On the aisle side of an indoor air conditioner, a visible frame must cover the edge of the supply opening and carry the grille's neck and blades, up to 2 kg together. Taking the opening's centre as datum, the neck behind the frame is 620 x 204 inside with walls of 1.5, the flat panel has a window of 632 x 210, and its four 6.5 mm holes for M4 studs lie 338 either side and 90 above and below. The frame may fill 760 x 300 before it meets the panel's screw heads, people brush past it, and 2,000 are wanted each year.

This frame hides the window's edge and joins the neck to the panel. It is one flat piece, laser cut from galvanised steel and powder coated after welding, so it needs neither folds nor a die.

The opening is 620 x 204, the same as the inside of the neck, so no ledge stands in the air. The outside is 720 x 250. It laps the panel by 44 at each side of the window and by 20 above and below. The M4 weld studs stand on the back, in the middle of the side laps, and leave no screw heads in sight.

The bars above and below the opening are only 23 wide and 620 long. Without folds, their stiffness comes from the sheet and from the neck welded behind them, so the sheet is 2 thick. The outer corners are rounded to 10 for people who brush past. That does not blunt the laser-cut edges, which would scratch a hand if they stayed square. So all of them are brushed to 0.3 while the blank is still flat, before the neck and the studs are in the way. The powder also covers a rounded edge better than a sharp one. The program leaves out this small rounding and carries a note for it.

CAD program (build123d, mm):

```python
"""Grille frame."""

from build123d import *

T_HEAVY = 2
GRILLE = (620, 204)
GRILLE_FRAME = (720, 250)
GRILLE_CORNER = 10
CUT = Mode.SUBTRACT


def at_y(y):
    """Sketches lie in x and z; a positive extrusion runs to -Y, toward the aisle."""
    return Plane.XZ.offset(-y)


def oblong(plane, w, h, centres=((0, 0),), r=0):
    with BuildSketch(plane) as sketch:
        with Locations(*centres):
            RectangleRounded(w, h, r) if r else Rectangle(w, h)
    return sketch.sketch


# Brush all cut edges of the flat blank to 0.3, before welding and powder. They are drawn square
with BuildPart() as frame:
    extrude(oblong(at_y(0), *GRILLE_FRAME, r=GRILLE_CORNER), T_HEAVY)
    extrude(oblong(at_y(0), *GRILLE), T_HEAVY, mode=CUT)

result = frame.part
```
